On the back of each finger of an air-driven glove, a band joins the hand's cloth to the fingertip. It carries the actuator's holders, bends between them and takes the pull when the finger curls. Positions are from the last holder, in mm, positive toward the fingertip.

- Each holder is fixed by two 3 mm studs through the band, 12 apart across it. Rows lie at 0, -21.5 and so on: six rows on long fingers, five on the little finger.
- The studs' shoulders clamp the band to 1.2 thick.
- It is sewn to the hand's cloth 15.9 behind its rearmost row.
- A fingertip pocket, 21 wide, is sewn under it and ends at 17 with R5 corners.
- Under 8 N it should give about 16 over six gaps, each with 14.5 free between holders.
- Bending: 45° one way, 10° the other, at every gap.
- It is worn near the skin. Yearly need: 60,000 long and 20,000 short.

The band is hinge and spring at once, so the material has to stretch by a known amount. Neoprene of about 1 MPa, faced with stretch knit, 21 mm wide and 2 mm thick, gives 42 mm² x 1 MPa / 14.5 mm = 2.9 N/mm in each gap. Under 8 N, six gaps then give 16.6 mm. Through a pair of stud holes 30 mm² remain, at 0.27 MPa.

The same 2 mm suits the studs: clamped to 1.2 mm, the cloth is squeezed by 40%, which grips it under each holder.

One die stroke cuts the whole band, 140.4 mm long, with its twelve holes. There is no cross seam, which would stiffen a hinge and could part under load, and the holes keep their pitch to the actuator. The little finger's band is the same with one row less, 118.9 mm long. The root is cut square for its seam; the other end has the pocket's R5 corners.

CAD program (FreeCAD, mm):

```python
"""Finger strip, whole. A finger's strip, its hinge and its tension member: one cutting with no cross seam, from the wrap to the round tongue.
The tip block stands at the origin."""

import FreeCAD as App
import Part
from FreeCAD import Vector

PITCH = 21.5
STUD_D, STUD_PITCH = 3, 12  # a stud's shoulder, which passes the cloth
CLOTH = 2
FINGER_W = 21
TONGUE_L, TONGUE_R = 17, 5  # past the tip block's studs, and the radius of its corners
HEM_L = 5.6  # of the wrap past the middle of its last block, up to the seam with the strip
FINGER_GAPS = [None, ("knuckle a", 20), ("knuckle b", 25), ("knuckle c", 25), ("middle a", 40), ("middle b", 45), ("end", 45)]
TIPS = {"middle": len(FINGER_GAPS)}  # the number of each digit's last block
HEMS = {"middle": 1}
FINGER_SPANS = TIPS["middle"] - HEMS["middle"]
width = FINGER_W
gaps = FINGER_SPANS

length = gaps * PITCH - HEM_L + TONGUE_L
strip = Part.makeBox(length, width, CLOTH, Vector(TONGUE_L - length, -width / 2, -CLOTH))
corners = [e for e in strip.Edges if e.BoundBox.ZLength > CLOTH / 2 and e.CenterOfMass.x > TONGUE_L - 0.01]
strip = strip.makeFillet(TONGUE_R, corners)
holes = [
    Part.makeCylinder(STUD_D / 2, CLOTH + 2, Vector(-i * PITCH, y, -CLOTH - 1))
    for i in range(gaps)
    for y in (-STUD_PITCH / 2, STUD_PITCH / 2)
]
strip = strip.cut(holes)

result = strip
Part.show(result)
```
